A 46 kg blower and a 14 kg filter ride on the side of a robot's turning frame, on two shelves that must be joined to it by one upright part. With the middle between the frame's two M20 threads (190 mm apart, level, on a flat pad 48 mm high) as datum, the blower shelf's underside is at screw height and the shelf runs from 630 to 310 mm behind; the filter shelf's underside is 400 mm up, from 300 behind to 90 mm ahead, and each shelf rests on two gussets 95 mm deep, 405 and 335 mm behind for the blower, 220 and 45 mm behind for the filter. Blower and filter are centred 165 and 160 mm out from the pad. A round gear cover of 208 mm radius stands out of the frame 240 mm ahead and 415 mm up; the frame swings at up to 130°/s, water splashes, and 600 are needed a year.

All that this part joins lies against one upright plane, so a flat plate is enough and nothing needs bending. The blower hangs 470 mm behind the screws and turns the plate with 46 × 9.81 × 0.47 = 212 N m. The filter, the shelves with their gussets and the plate itself, 55 kg together, add about 113 N m. Across 190 mm the 325 N m put 1.7 kN on each M20, and half of the 990 N of weight brings the rear one to 2.2 kN, far below what their clamping holds by friction. All this also hangs out from the pad and tips the plate with about 126 N m. Over the 24 mm from the screws to the pad's lower edge that pulls each screw with 2.6 kN, against more than 100 kN of clamping in an M20 of class 8.8.

I take S235 plate, 15 mm thick, cut by laser to an outline of 568 x 505 mm. A foot reaches 105 mm below the screws, so the blower shelf's gussets are backed over their full depth. The top edge lies at 400 mm and the filter shelf rests on it. The front edge stays 47 mm clear of the gear cover. There are two windows in the rear half. Edges are chamfered 0.5 mm, and paint goes on after the shelves are welded.

CAD program (build123d, mm):

```python
"""Vacuum bracket.

X runs ahead and Y up. The middle between the two screws lies at (60, 400), and the face at Z = 15 meets the frame's pad.
Of FLAT_HOLES only the row "Vacuum bracket" is used here; the others belong to other plates of the robot.
"""

import math
from typing import NamedTuple
from build123d import *

LEAD_IN = 1
EDGE_BREAK = 0.5
SLIP = 0.03
DRILL_POINT = 118
PITCH = {3: 0.5, 4: 0.7, 5: 0.8, 6: 1, 8: 1.25, 10: 1.5, 12: 1.75, 16: 2, 20: 2.5, 24: 3}
CLEAR = {3: 3.4, 4: 4.5, 5: 5.5, 6: 6.6, 8: 9, 10: 11, 12: 13.5, 16: 17.5, 20: 22, 24: 28}
LEFT = Rot(0, 180, 0)  # what stands on the right side, turned to the left
SIDES = (Location(), LEFT)


def polar(radius, angle):
    return (radius * math.cos(math.radians(angle)), radius * math.sin(math.radians(angle)))


def ring_of(radius, count, first=0):
    return [polar(radius, first + 360 * k / count) for k in range(count)]


def grid_of(xs, ys):
    return [(x, y) for x in xs for y in ys]


def both(value):
    return (-value, value)


def level(z):
    return Pos(0, 0, z)


class Holes(NamedTuple):
    """Like holes, sunk from the face whose outward normal is the Z of `at`."""

    at: Location
    d: float
    depth: float
    kind: str = "drill"  # drill, tap, ream, pocket (milled), bore (H7, with a lead-in)
    spots: list = [(0, 0)]
    through: bool = False
    fine: float = 0
    countersunk: bool = False

    @property
    def pitch(self):
        return self.fine or PITCH[self.d]

    @property
    def drill(self):
        return round({"tap": lambda: self.d - self.pitch + 0.01, "ream": lambda: self.d - 0.3}.get(self.kind, lambda: self.d)(), 1)

    @property
    def drilled(self):
        """How deep the drill's full diameter goes."""
        return self.depth + (1 if self.through else 3 * self.pitch if self.kind == "tap" else 0.5 if self.kind == "ream" else 0)

    @property
    def point(self):
        return self.drill / 2 / math.tan(math.radians(DRILL_POINT / 2))

    def places(self, lift=0):
        return [self.at * Pos(x, y, lift) for x, y in self.spots]


TOP_T = 25
TOP_CLAMPS = ring_of(180, 4, 45)
FOOT_T = 20
ANCHOR_PITCH = 260
PANEL_T = 4
BOLT_SPOTS = [polar(400, way * angle) for angle in (37.5, 50, 130, 142.5) for way in (1, -1)]
GUIDE_ANGLE, GUIDE_SEAT = 78, 15
GUIDE_SPOTS = [polar(340, angle) for angle in both(GUIDE_ANGLE)]
WING = 385
VENT = (12, 1.5, 8)
DISC_CIRCLE = 160
BRACKET_T, SHELF_T = 15, 10
FILTER_AT = (-45, 545, 810)
HOSE_D = 72
MAST_LENGTH = 240
MAST_T = 10
MAST_SPREAD = 27
TOOL_DOWEL = (12, 24)
ADAPTER_T = 15
PAD_SIZE = (460, 850)
CHAMBER_LID_T = 10
CHAMBER_BAR = 20
SUCTION_T = 10
NOZZLE_D = 4
SUCTION_SPOTS = grid_of(range(-160, 161, 80), range(-360, 361, 80))


def belt(circles):
    """The outline drawn taut, anticlockwise, round circles (x, y, radius); a negative radius is a hollow."""
    runs = []
    for a, b in zip(circles, circles[1:] + circles[:1]):
        step = Vector(b[:2]) - Vector(a[:2])
        out = step.normalized().rotate(Axis.Z, -math.degrees(math.acos((a[2] - b[2]) / step.length)))
        runs.append((Vector(a[:2]) + out * a[2], Vector(b[:2]) + out * b[2]))
    with BuildSketch() as sketch:
        with BuildLine():
            for (start, end), (onward, _) in zip(runs, runs[1:] + runs[:1]):
                Line(start, end)
                if (onward - end).length > 1e-6:
                    TangentArc(end, onward, tangent=end - start)
        make_face()
    return sketch.sketch


def cornered(corners):
    """A polygon of corners (x, y) or, rounded, (x, y, radius)."""
    area = sum(a[0] * b[1] - a[1] * b[0] for a, b in zip(corners, corners[1:] + corners[:1]))
    with BuildSketch() as sketch:
        Polygon(*[c[:2] for c in corners[:: 1 if area > 0 else -1]], align=None)
        for x, y, radius in (c for c in corners if len(c) == 3):
            fillet(sketch.vertices().sort_by_distance((x, y, 0))[0], radius)
    return sketch.sketch


def oblong(x0, x1, y0, y1, radius):
    return belt([(x0 + radius, y0 + radius, radius), (x1 - radius, y0 + radius, radius), (x1 - radius, y1 - radius, radius), (x0 + radius, y1 - radius, radius)])


def spun(profile):
    """A profile of corners (radius, z), turned about Z."""
    with BuildPart() as part:
        revolve(Plane.XZ * cornered(profile), Axis.Z)
    return part.part


def cut(*shapes):
    add([solid for shape in shapes for solid in (shape if isinstance(shape, list) else [shape])], mode=Mode.SUBTRACT)


def sink(*groups):
    """Cuts groups of holes into the piece that is being built."""
    tools = []
    for holes in groups:
        r, depth = holes.d / 2, holes.depth + holes.through
        mouth = [(0, 2), (r + LEAD_IN, 2), (r + LEAD_IN, 0), (r, -LEAD_IN)] if holes.kind == "bore" else [(0, 2), (r, 2)]
        if holes.countersunk:
            mouth = [(0, 2), (r + LEAD_IN + 2, 2), (r, -LEAD_IN)]
        if holes.through or holes.kind in ("bore", "pocket"):
            floor = [(r, -depth), (0, -depth)]
        else:
            wall = [(r, -depth), (holes.drill / 2, -depth), (holes.drill / 2, -holes.drilled)] if holes.kind == "tap" else [(r, -holes.drilled)]
            floor = [*wall, (0, -holes.drilled - holes.point)]
        tool = spun(mouth + floor)
        tools += [place * tool for place in holes.places()]
    if tools:
        cut(tools)


def broken_plate(outline, thickness, *groups):
    """A plate whose outline and windows are chamfered on both sides."""
    with BuildPart() as part:
        extrude(outline, thickness, dir=(0, 0, 1))
        chamfer(part.edges().filter_by(Plane.XY), EDGE_BREAK)
        sink(*groups)
    return part.part


def clearance(screw, spots, thickness, top=None):
    return Holes(level(thickness if top is None else top), CLEAR[screw], thickness, spots=spots, through=True)


def clamp_spots(bundle):
    return grid_of([0], both(round(bundle / 2) + 10))


WING_TAPS = [Holes(Pos(60, 400) * side * level(WING), 20, 36, "tap", grid_of(both(95), [0]), countersunk=True) for side in SIDES]
TOOL_SPOTS = ring_of(DISC_CIRCLE / 2, 12)
BAR_AT = [(size - CHAMBER_BAR) / 2 for size in PAD_SIZE]
LONG_BAR_SCREWS, SHORT_BAR_SCREWS = range(-400, 401, 100), (-110, 0, 110)
CHAMBER_SPOTS = grid_of(both(BAR_AT[0]), LONG_BAR_SCREWS) + grid_of(SHORT_BAR_SCREWS, both(BAR_AT[1]))
POWER_SOCKET_AT = (0, -28)
POWER_SOCKET_SPOTS = grid_of(both(65), both(16))
ROUND_SOCKETS = [(-150, 5), (150, 5), (-265, 5)]  # signal, customer, air
VENT_SPOT, BOND_SPOT = (-208, 38), (-95, 36)
VALVE_SPOTS, SWITCH_AT = grid_of([0], both(72)), (60, -330)


def taps(d, spots, thickness, fine=0):
    return Holes(level(thickness), d, thickness, "tap", spots, True, fine)


def shifted(spots, by):
    return [(x + by[0], y + by[1]) for x, y in spots]


BRACKET_SPOTS = shifted(WING_TAPS[0].spots, tuple(WING_TAPS[0].at.position))
ANCHOR_SPOTS = grid_of(*[both(ANCHOR_PITCH / 2)] * 2)
FLAT_HOLES = {
    "Foot plate": [clearance(20, ANCHOR_SPOTS, FOOT_T)._replace(countersunk=True)],
    "Pedestal top": [taps(24, BOLT_SPOTS, TOP_T), Holes(level(TOP_T), 20, GUIDE_SEAT, "ream", GUIDE_SPOTS), clearance(8, TOP_CLAMPS, TOP_T)],
    "Connector plate": [taps(4, shifted(POWER_SOCKET_SPOTS, POWER_SOCKET_AT), PANEL_T), taps(20, ROUND_SOCKETS, PANEL_T, 1.5), taps(VENT[0], [VENT_SPOT], PANEL_T, VENT[1]), taps(6, [BOND_SPOT], PANEL_T)],
    "Vacuum bracket": [clearance(20, BRACKET_SPOTS, BRACKET_T)],
    "Hose mast": [taps(6, shifted(clamp_spots(HOSE_D), (0, MAST_LENGTH)), MAST_T)],
    "Tail bracket": [taps(6, shifted(clamp_spots(HOSE_D), (0, MAST_LENGTH)), MAST_T)._replace(at=Rot(0, 0, turn) * level(MAST_T)) for turn in both(MAST_SPREAD)],
    "Adapter plate": [Holes(level(ADAPTER_T), TOOL_DOWEL[0] + 2 * SLIP, ADAPTER_T, "ream", TOOL_SPOTS[:1], True)],
    "Chamber lid": [taps(8, VALVE_SPOTS, CHAMBER_LID_T), taps(10, [SWITCH_AT], CHAMBER_LID_T, 1), clearance(6, CHAMBER_SPOTS, CHAMBER_LID_T)],
    "Suction plate": [taps(6, CHAMBER_SPOTS, SUCTION_T), Holes(level(SUCTION_T), NOZZLE_D, SUCTION_T, spots=SUCTION_SPOTS, through=True)]}

top = FILTER_AT[2] - SHELF_T
outline = cornered([(-378, 295, 8), (-255, 295, 8), (-255, 368, 20), (190, 368, 15), (190, 436, 15), (45, 436, 60), (45, top), (-325, top), (-378, 745, 15)])

result = broken_plate(outline - oblong(-255, -130, 470, 620, 12) - oblong(-255, -130, 680, 705, 10), BRACKET_T, *FLAT_HOLES["Vacuum bracket"])
```
